This adapter joins a robot arm's foot to the top of its steel column. The two bolt patterns don't match. Datum: the column's axis and its seating plane.

- Column side: a flat land 150 mm square, four M16 threads on a 130 mm circle at 45°, and two 12 mm dowels, 60 mm either side of the axis, standing 11 mm proud.
- Arm side: a foot 240 mm in diameter with a 170 mm bore. Six M10 screws on a 218 mm circle, the first in line with the column's dowels, reach 22 mm into the adapter. Two 8 mm dowels stand at 102 mm radius, square to the column's dowels.
- A cable plug of 46 mm diameter passes down the middle.
- Apart from the two 8 mm dowels, nothing may stand above the foot's seat.
- Loads: 1,520 N m of tilt, 1,500 N m of torque.
- One edge takes a name plate of 100 × 12 mm.
- 150 a year, indoors.

The smaller bolt circle fits inside the foot's bore, so both sets of screws can work from above through one solid plate. It is 6061-T6, 244 mm square with 45 mm corner radii, milled and powder coated. Both seats and all holes are masked: the coat is thicker than the dowels' play, and would creep under the screws' load.

The M16 heads set the thickness. Under each lie 23 mm of metal and a 3 mm washer; the head adds 16 mm. That makes 42, so a 44 mm plate keeps the heads 2 mm below the foot's seat. The counterbores are 32 mm wide, for the washers.

The M10 threads are 24 mm deep, more than two diameters, because they are cut in aluminium. Tilt pulls the worst one with 4 × 1,520 ÷ (6 × 0.218) = 4.6 kN.

One column dowel enters a round hole, the other a radial slot, so a small error in their spacing can't jam the plate. Both still take torque. The centre bore is 60 mm, and the edge has a recess of 104 × 14 mm, 1 mm deep, for the name plate.

The model, in CadQuery:

```python
"""Mounting plate."""

import cadquery as cq

PITCH_OF = {3: 0.5, 4: 0.7, 5: 0.8, 6: 1, 8: 1.25, 10: 1.5, 12: 1.75, 16: 2}
CLEAR = {3: 3.4, 4: 4.5, 5: 5.5, 6: 6.6, 8: 9, 10: 11, 12: 13.5, 16: 17.5}
SLIP = 0.04
PLATE_W, PLATE_H, PLATE_R = 244, 44, 45
PLUG_WAY = 60                                # the arm's plug drops through this bore in the plate and the column's head
PLATE_PCD, PLATE_SEAT, PLATE_SINK = 130, 23, 32      # four M16 on washers into the column
PLATE_DOWEL = dict(d=12, r=60, depth=14, slot=16)      # two in the column's head, one in a hole and one in a slot, take the arm's torque
NAME_PLATE = dict(z=32, l=104, h=14, r=3, depth=1)      # a recess in the plate's near edge
FOOT_PCD = 218
FOOT_BOLTS = 6
DOWEL_R, DOWEL_AT = 102, 90                  # two dowels under the foot, pressed into round holes here; the foot has a hole and a slot for them


def tap_depths(m, depth):
    """Of a blind thread: the tap drill, and how deep it goes."""
    return round(m - PITCH_OF[m] + 0.01, 1), depth + 3 * PITCH_OF[m]


drill, drilled = tap_depths(10, 24)

dowel_hole = (
    cq.Workplane("XY")
    .center(PLATE_DOWEL["r"], 0)
    .circle((PLATE_DOWEL["d"] + 0.02) / 2)
    .extrude(PLATE_DOWEL["depth"])
)
dowel_slot = (
    cq.Workplane("XY")
    .center(-PLATE_DOWEL["r"], 0)
    .slot2D(PLATE_DOWEL["slot"], PLATE_DOWEL["d"] + SLIP)
    .extrude(PLATE_DOWEL["depth"])
)
name_recess = (
    cq.Workplane("XZ", origin=(0, -PLATE_W / 2, NAME_PLATE["z"]))
    .rect(NAME_PLATE["l"], NAME_PLATE["h"])
    .extrude(-NAME_PLATE["depth"])
    .edges("|Y")
    .fillet(NAME_PLATE["r"])
)

plate = (
    cq.Workplane("XY")
    .box(PLATE_W, PLATE_W, PLATE_H, centered=(True, True, False))
    .edges("|Z")
    .fillet(PLATE_R)
    .faces(">Z")
    .edges()
    .chamfer(2)
    .faces(">Z")
    .workplane(origin=(0, 0, PLATE_H))
    .hole(PLUG_WAY)
    .faces(">Z")
    .workplane(origin=(0, 0, PLATE_H))
    .polarArray(PLATE_PCD / 2, 45, 360, 4)
    .cboreHole(CLEAR[16], PLATE_SINK, PLATE_H - PLATE_SEAT)
    .cut(dowel_hole)
    .cut(dowel_slot)
    .cut(name_recess)
    .faces(">Z")
    .workplane(origin=(0, 0, PLATE_H))
    .polarArray(FOOT_PCD / 2, 0, 360, FOOT_BOLTS)
    .hole(10, 24)
    .faces(">Z")
    .workplane(origin=(0, 0, PLATE_H))
    .polarArray(FOOT_PCD / 2, 0, 360, FOOT_BOLTS)
    .hole(drill, drilled)
    .faces(">Z")
    .workplane(origin=(0, 0, PLATE_H))
    .polarArray(DOWEL_R, DOWEL_AT, 360, 2)
    .hole(8, 12)
)

result = plate
```
